Please design the piece that joins a robot's last reducer to its tool flange. Datum: the reducer's output face and axis.

The output is Ø38, with six M5 threads on Ø27 and a 4 mm dowel that stands 5 mm proud at 15 mm radius. The reducer's fixed case, Ø63, ends 4 mm behind the datum.

The tool flange is Ø63 and ends 13 mm ahead. Its centring recess, Ø31.5, must stay a whole circle and reaches down to 7 mm from the datum. The flange is fixed on a Ø50 circle, clear of its four tool threads, and needs centring and clocking.

Peak torque is 35 N·m, and the tool can pull with 300 N. Low-head M5 screws, Ø8.5 and 3.5 mm high, are in stock. Build 800 a year.

Screws on Ø27 with 8.5 mm heads reach out to 35.5 mm. Put through the tool flange itself, they would cut into its 31.5 mm recess. The hub takes them underneath and moves the joint out to Ø50.

Height decides the shape. A 3 mm floor and 3.5 mm heads end 6.5 mm above the datum, half a millimetre below the recess. Three millimetres is too little for threads, so the rim reaches back 3.5 mm round the output. That gives eight M4 threads 6.5 mm of steel, centres the hub on the Ø38 output and stays 0.5 mm clear of the fixed case.

At 35 N·m and friction of 0.15, each M5 must clamp with 2.9 kN and each M4 with 1.2 kN. With so thin a floor I choose C45 steel, turned and blackened.

The outside, Ø57.96, centres the tool flange. The reducer's dowel stands in a radial slot, and a reamed 4 mm hole takes the flange's own dowel.

The part in build123d (millimetres):

```python
"""J6 hub."""

import math
from collections import namedtuple
from build123d import *

Screws = namedtuple("Screws", "d length grip points")
Seat = namedtuple("Seat", "face steps")
Holes = namedtuple("Holes", "face points d depth kind sink fine", defaults=("plain", None, None))
Dowel = namedtuple("Dowel", "d length radius")
Groove = namedtuple("Groove", "face d width depth")
Notch = namedtuple("Notch", "face d long")
Slot = namedtuple("Slot", "face outline depth")


def polar(radius, degrees):
    return radius * math.cos(math.radians(degrees)), radius * math.sin(math.radians(degrees))


def circle_of(count, d, start=0.0):
    return [polar(d / 2, start + 360 * k / count) for k in range(count)]


PLAY = 0.04
LEAD_IN = 0.5
PITCH = {3: 0.5, 4: 0.7, 5: 0.8, 6: 1, 8: 1.25, 10: 1.5, 12: 1.75, 14: 2}
CLEARANCE = {3: 3.4, 4: 4.5, 5: 5.5, 6: 6.6, 8: 9, 10: 11, 12: 13.5, 14: 15.5}
HEAD = {3: (5.5, 2.5), 4: (7, 3), 5: (8.5, 4), 6: (10, 5), 8: (13, 6), 10: (16, 8), 12: (18, 10), 14: (21, 12)}  # ISO 4762: head, key
SW17_OUTPUT = 38
OUTPUT_PILOT = 3.5  # each link is centred so deep on its reducer's output, and clocked by a dowel that enters first
WRIST_DOWEL = Dowel(4, 10, 15)
DOWEL_FLOAT = 0.5  # the reducer's dowel stands in a radial slot, with so much room toward the pilot and away from it
PRESSURE_RING = (16, 37.4, 2)
TILT_WEB = 5
SW17_SCREWS = Screws(5, 14, TILT_WEB + PRESSURE_RING[2], circle_of(6, 27, 30))
J6_HUB_SCREWS = SW17_SCREWS._replace(length=10, grip=3)
TOOL_CIRCLE = 50
TOOL_SCREWS, TOOL_DOWEL, J6_HUB_D = Screws(4, 10, 5, circle_of(8, TOOL_CIRCLE, 22.5)), Dowel(4, 10, -TOOL_CIRCLE / 2), 58


def top(z, x=0, y=0):
    return Plane((x, y, z), (1, 0, 0), (0, 0, 1))


def moved(plane, x=0, y=0, z=0, turn=0, flip=False):
    return Plane(plane.location * Pos(x, y, z) * Rot(0, 0, turn) * Rot(180 * flip, 0, 0))


def hull(circles, inset=0.0):
    """The outline round circles (x, y, r) that follow one another counter-clockwise."""
    rounds = [(Vector(x, y), r - inset) for x, y, r in circles]
    pairs = list(zip(rounds, rounds[1:] + rounds[:1]))
    ways = [math.degrees(math.atan2((b - a).Y, (b - a).X) - math.acos((r - s) / (b - a).length)) for (a, r), (b, s) in pairs]
    edges = []
    for k, ((a, r), (b, s)) in enumerate(pairs):
        sweep = (ways[k] - ways[k - 1]) % 360
        edges.append(Edge.make_three_point_arc(*(a + Vector(polar(r, ways[k - 1] + sweep * f)) for f in (0, 0.5, 1))))
        edges.append(Edge.make_line(a + Vector(polar(r, ways[k])), b + Vector(polar(s, ways[k]))))
    return Wire(edges)


def tiers(plane, circles, rows):
    """A solid on an outline that is set in at each height: rows of (height, inset)."""
    return Solid.make_loft([plane.offset(z) * hull(circles, inset) for z, inset in rows], ruled=True)


def prism(plane, circles, high):
    return Solid.extrude(plane * Face(hull(circles)), plane.z_dir * high)


def chamfered(profile):
    """A turned profile of (diameter, z) or (diameter, z, chamfer) with its chamfers drawn out."""
    points = []
    for k, (d, z, *c) in enumerate(profile):
        for other in (profile[k - 1], profile[(k + 1) % len(profile)]) if c else ():
            share = c[0] / math.hypot((other[0] - d) / 2, other[1] - z)
            points.append((d + (other[0] - d) * share, z + (other[1] - z) * share))
        points += [] if c else [(d, z)]
    return points


def spun(profile, plane=Plane.XY):
    outline = Wire.make_polygon([plane.from_local_coords((d / 2, 0, z)) for d, z in chamfered(profile)])
    return Solid.revolve(Face(outline), 360, Axis(plane.origin, plane.z_dir))


def half_section(profile):
    """The sketch of a turned piece, for revolving about z."""
    return Face(Wire.make_polygon([(d / 2, 0, z) for d, z in chamfered(profile)]))


def tapped(face, screws, through=None):
    pitch = PITCH[screws.d]
    depth = through + 2.5 * pitch if through else math.ceil(screws.length - screws.grip + 1.5 * pitch)
    return Holes(face, screws.points, screws.d, depth, "tapped")


def clear(face, screws, sunk=0):
    """Clearance holes from the face under the heads, counterbored where the heads lie sunk."""
    return Holes(face, screws.points, CLEARANCE[screws.d], screws.grip, "through", (HEAD[screws.d][0] + 1, sunk) if sunk else None)


def dowel_hole(face, dowel):
    return Holes(face, [(dowel.radius, 0)], dowel.d, dowel.length / 2 + 0.5, "reamed")


def dowel_slot(face, dowel):
    """Its flanks clock the link, and the pilot alone centres it."""
    return Slot(face, [(dowel.radius + side * DOWEL_FLOAT, 0, (dowel.d + PLAY) / 2) for side in (-1, 1)], dowel.length / 2 + 0.5)


def pitch_of(holes):
    return holes.fine or PITCH.get(holes.d)


def drilled_depth(holes):
    return holes.depth + 2 * pitch_of(holes) if holes.kind == "tapped" else holes.depth


def cutters(cuts):
    """What a piece's seats, grooves, notches, slots and holes take away."""
    solids = []
    for cut in cuts.values():
        if isinstance(cut, Groove):
            inner, outer = cut.d - cut.width, cut.d + cut.width
            solids.append(spun([(inner, 0), (inner, -cut.depth), (outer, -cut.depth), (outer, 0)], cut.face))
        elif isinstance(cut, Notch):
            solids.append(prism(cut.face.offset(-cut.long), [(0, 0, cut.d / 2), (cut.d, 0, cut.d / 2)], cut.long))
        elif isinstance(cut, Slot):
            solids.append(prism(cut.face, cut.outline, -cut.depth).fuse(tiers(cut.face, cut.outline, [(-2 * LEAD_IN, LEAD_IN), (0, -LEAD_IN)])))
        elif isinstance(cut, Seat):
            profile, z = [(0, 0)], 0
            for d, depth in cut.steps:
                profile += [(d + 2 * LEAD_IN, z), (d, z - LEAD_IN), (d, -depth)]
                z = -depth
            solids.append(spun([*profile, (0, z)], cut.face))
        else:
            profile = [(0, cut.sink[1]), cut.sink, (cut.sink[0], 0)] if cut.sink else [(0, 0)]
            profile += [(cut.d, 0), (cut.d, -cut.depth)]
            if cut.kind == "tapped":
                profile += [(cut.d - pitch_of(cut), -cut.depth), (cut.d - pitch_of(cut), -drilled_depth(cut))]
            solids += [spun([*profile, (0, profile[-1][1] - 0.3 * cut.d * (cut.kind == "pointed"))], moved(cut.face, x, y)) for x, y in cut.points]
    return solids


J6_HUB_THICK = J6_HUB_SCREWS.grip
J6_HUB_PROFILE = [(SW17_OUTPUT, -OUTPUT_PILOT, LEAD_IN), (J6_HUB_D - PLAY, -OUTPUT_PILOT, LEAD_IN), (J6_HUB_D - PLAY, J6_HUB_THICK, LEAD_IN),
                  (14, J6_HUB_THICK, LEAD_IN), (14, 0), (SW17_OUTPUT, 0)]
J6_HUB_CUTS = {
    "output screws": clear(top(J6_HUB_THICK), J6_HUB_SCREWS),
    "output dowel": dowel_slot(top(J6_HUB_THICK), WRIST_DOWEL),
    "flange screws": tapped(top(J6_HUB_THICK), TOOL_SCREWS, J6_HUB_THICK + OUTPUT_PILOT),
    "flange dowel": dowel_hole(top(J6_HUB_THICK), TOOL_DOWEL)._replace(depth=J6_HUB_THICK + OUTPUT_PILOT + 0.5),
}
profile = J6_HUB_PROFILE
cuts = J6_HUB_CUTS

with BuildPart() as piece:
    revolve(half_section(profile))
    if cuts:
        add(cutters(cuts), mode=Mode.SUBTRACT)

result = piece.part
```
